Two of these posts hold up the rear crossbeams of a free-standing indoor frame in which a person hangs, and each takes about 3 kN downward plus sideways sway. Measured from the floor it stands on, a cross rail with an M8 thread in its end butts against the post's inner face at 60 mm, a brace is held to the same face by one M8 bolt at 1,170 mm, and two stacked beams end against it between 1,230 and 1,390 mm. A plate across the front ties beams and post with M8 screws at 1,250, 1,290, 1,330 and 1,370 mm, 20 mm in from the inner face; six posts are needed a year.

Most of what this post meets is held by M8 screws along straight lines, so slotted 6063-T6 profile does the work: slot nuts take the plate and the brace without any drilling. I saw it to 1,390 mm, flush with the upper beam.

Strength hardly matters. The 40 × 80 section has about 1,200 mm² of metal, so 3 kN gives 2.5 MPa, and a 40 × 40 would bear it too. Sway decides. With the 80 mm side turned across the frame, the post is about seven times as stiff sideways as the smaller section, and its first slot falls exactly on the plate's screw line.

Only the cross rail needs a hole, 9 mm through the full 80 mm at 60 mm height. A 14 mm counterbore goes 54 mm deep and leaves 26 mm under the bolt head, so an ordinary 50 mm bolt still gets 24 mm into the rail's thread.

The model, in FreeCAD:

```python
"""Main post. Its origin is in the middle of its length, 695 mm above the floor; z points up, and +X to the outer face."""

import math
import FreeCAD as App
import Part
from FreeCAD import Vector

HIP_Z = 1310
CLEAR = {3: 3.4, 4: 4.5, 5: 5.5, 6: 6.6, 8: 9, 12: 13}  # clearance holes
P = 40  # profile size
SLOTS = {P: (8.2, 4.5, 12.2, 20, 2.1)}  # slot 8: mouth, lip, depth, width, web
CORE, VOID, VOID_WALL, RAIL_CORNER = 6.8, 6, 2, 3  # the light series
BOLT_SEAT, BOLT_GRIP = 14, 26  # a sunk bolt seats on the last core that it passes: its counterbore, and the metal left under its head
BEAM_TOP = HIP_Z + 2 * P


def polar(radius, angle):
    return radius * math.cos(math.radians(angle)), radius * math.sin(math.radians(angle))


def both_sides(half):
    return [*half, *((-x, y) for x, y in reversed(half))]


def rail_cores(w, h):
    unit = min(w, h)
    return [((i + 0.5) * unit - w / 2, (j + 0.5) * unit - h / 2) for i in range(w // unit) for j in range(h // unit)]


def prism(points, length):
    """A straight prism along z, centred on the origin's height."""
    corners = [Vector(x, y, -length / 2) for x, y in points]
    return Part.Face(Part.makePolygon(corners + corners[:1])).extrude(Vector(0, 0, length))


def rail(w, h, length):
    """Slot 8 profile: a slot on each outer face of each cell, a core for M8, hollow corners."""
    unit = min(w, h)
    mouth, lip, deep, wide, web = SLOTS[unit]
    edge, floor, cores = unit / 2, unit / 2 - deep, rail_cores(w, h)
    flank = [(edge + 1, mouth / 2), (edge - lip, mouth / 2), (edge - lip, wide / 2), (wide / 2 + web, wide / 2), (floor, floor - web)]

    body = Part.makeBox(w, h, length, Vector(-w / 2, -h / 2, -length / 2))
    body = body.makeFillet(RAIL_CORNER, [e for e in body.Edges if e.BoundBox.ZLength > length / 2])

    openings = []
    for x, y in cores:
        for angle in (0, 90, 180, 270):
            dx, dy = polar(unit, angle)
            if abs(x + dx) > w / 2 or abs(y + dy) > h / 2:
                slot = prism([*flank, *((u, -v) for u, v in reversed(flank))], length)
                slot.rotate(Vector(0, 0, 0), Vector(0, 0, 1), angle)
                slot.translate(Vector(x, y, 0))
                openings.append(slot)
        openings.append(Part.makeCylinder(CORE / 2, length, Vector(x, y, -length / 2)))
    for i in (-1, 1):
        for j in (-1, 1):
            x, y = i * (w / 2 - VOID_WALL - VOID / 2), j * (h / 2 - VOID_WALL - VOID / 2)
            openings.append(Part.makeBox(VOID, VOID, length, Vector(x - VOID / 2, y - VOID / 2, -length / 2)))

    # the room between the two cells
    neck = edge - wide / 2 - web
    room = [(neck, VOID_WALL - edge), (neck, -wide / 2), (deep, web - floor), (deep, floor - web), (neck, wide / 2), (neck, edge - VOID_WALL)]
    openings.append(prism(both_sides(room), length))
    return body.cut(openings)


w, h = 2 * P, P
piece = rail(w, h, BEAM_TOP)

# sunk cross hole from the +X face
mouth, into = Vector(w / 2, 0, 1.5 * P - BEAM_TOP / 2), Vector(-1, 0, 0)
piece = piece.cut(Part.makeCylinder(CLEAR[8] / 2, w, mouth, into))
piece = piece.cut(Part.makeCylinder(BOLT_SEAT / 2, w - BOLT_GRIP, mouth, into))

result = piece
Part.show(result)
```
